Two magnets spin at 1700 rpm in a round well in the deck of a hotplate stirrer, and the well needs a cover that keeps out heat, spills and vapour while the field passes upward. Heights are from the deck. The well's rim is 4 high and tapers from 66.8 to 66.4 mm outside; the magnets sweep 54 mm and reach 11.5. A 6 mm insulating disc, 70 across, will be glued on top, and must stay clear of the hot plate at 20.7, which can sink by about 1 mm under a heavy vessel. Around the well, a pan leaves an opening of 72.8 mm. We build 15,000 stirrers a year, one cover each.

Height is the tight dimension here. Magnets at 11.5 mm plus 1.5 mm of running clearance plus the sheet must leave room for a 6 mm disc and the sinking plate. With 0.5 mm sheet the top lies at 13.5 mm and the disc's at 19.5, so 1.2 mm of air remains.

Stainless 304 is non-magnetic enough to pass the field, and stands hot vapour. Blanked and drawn in one stroke, it is a seamless cup with no joint to leak.

The cup is 67.1 mm inside, which leaves 0.15 mm all round at the foot of the rim for sealant and more at its top, where the rim tapers. It overlaps nearly the full 4 mm of the rim, so water on the deck would have to climb inside to get in. Outside it measures 68.1 mm and keeps over 2 mm from the pan. The edge radius is 2.5 mm, five thicknesses.

The model, in FreeCAD:

```python
"""Rotor cap. Shuts the magnets' well against heat, spills and vapour.

z = 0 is the bench under the stirrer, and the deck lies at DECK_Z.
"""

import FreeCAD as App
import Part
from FreeCAD import Vector

DECK_Z = 59.5
WALL = 2.4
WELL_D = 62
CAP_T = 0.5
CAP_CLEAR = 1.5
CAP_EDGE_R = 2.5
SEALANT = 0.15
MAGNET_TOP = 71
CAP_Z = MAGNET_TOP + CAP_CLEAR + CAP_T


def cap_form(inset=0):
    """The outside of the rotor cap, or of what lies inset within it."""
    form = Part.makeCylinder(
        WELL_D / 2 + WALL + SEALANT + CAP_T - inset,
        CAP_Z - DECK_Z - SEALANT - inset,
        Vector(0, 0, DECK_Z + SEALANT),
    )
    top_edge = max(form.Edges, key=lambda e: e.CenterOfMass.z)
    return form.makeFillet(CAP_EDGE_R - inset, [top_edge])


result = cap_form().cut(cap_form(CAP_T))
Part.show(result)
```
